- Seals the joint between a motor's cable cap and the flat pad that it is screwed to.
- Datum: centre of the cap's face, x toward the motor's rear.
- The cap's face is 27 mm along x and 34 mm across, with 1 mm corners. The pad is larger on every side.
- The cap's rear wall is recessed from outside over its middle 16.4 mm. There it bears on the joint only from x = 10.2 to 11.9.
- Four feet on the cap, 5.4 mm across at (±9, ±12.5), stand on the pad and hold the faces 0.8 mm apart.
- The pad has a cable opening from x = 1.5 to 10, 15.4 mm wide. Two ribs, 14 mm wide, stand up through the joint between x = -5.7 and 0.5, with a 0.5 mm radius round the root of each.
- Rubber lead seals press on the joint from x = -11.6 to -6.
- Oil and coolant mist, IP65.
- 20,000 a year.

Oil and coolant call for NBR. A flat shape with five openings comes straight off a steel-rule die, with no mould to pay for.

The sheet is 1 mm thick. Closed to 0.8 mm it is squeezed by a fifth, enough to seal, and the feet prevent anyone from crushing it further.

One window, from x = -6.2 to 10 and 15.4 mm wide, serves both the cable opening and the ribs. Separate cut-outs would leave thin strips between the ribs that seal nothing and tear in handling.

In front of the window 7.3 mm of rubber remain, which gives the lead seals something soft to bed on. The four holes are 5.7 mm, 0.3 over the feet, so the gasket locates itself. That leaves about 2 mm between hole and window and 1.6 mm to the outer edge. Behind the window there are 3.5 mm of rubber, but the recess in the cap leaves only 1.7 mm of it pressed. These are the narrowest places of the seal.

The model, in CadQuery:

```python
"""Cap gasket."""

import cadquery as cq

CAST_R = 0.5
CAP_L = 27
CAP_W = 34
CAP_SCREW = (9, 12.5)
CHANNEL_W = 15.4
WINDOW = (1.5, 10)
JAW_X = (-4.6, -0.6)
JAW_T = 2.2
GASKET_T = 1
CAP_FOOT_D = 5.4
CAP_SCREWS = [(i * CAP_SCREW[0], j * CAP_SCREW[1]) for i, j in ((-1, -1), (1, -1), (1, 1), (-1, 1))]


def cable_window(height, start=WINDOW[0], radius=2):
    return (
        cq.Workplane("XY")
        .center((start + WINDOW[1]) / 2, 0)
        .rect(WINDOW[1] - start, CHANNEL_W)
        .extrude(height)
        .edges("|Z")
        .fillet(radius)
    )


gasket = (
    cq.Workplane("XY")
    .rect(CAP_L, CAP_W)
    .extrude(GASKET_T)
    .edges("|Z")
    .fillet(1)
    .cut(cable_window(GASKET_T, start=JAW_X[0] - JAW_T / 2 - CAST_R, radius=1))
    .faces(">Z")
    .workplane(origin=(0, 0, GASKET_T))
    .pushPoints(CAP_SCREWS)
    .hole(CAP_FOOT_D + 2 * 0.15)
)

result = gasket
```
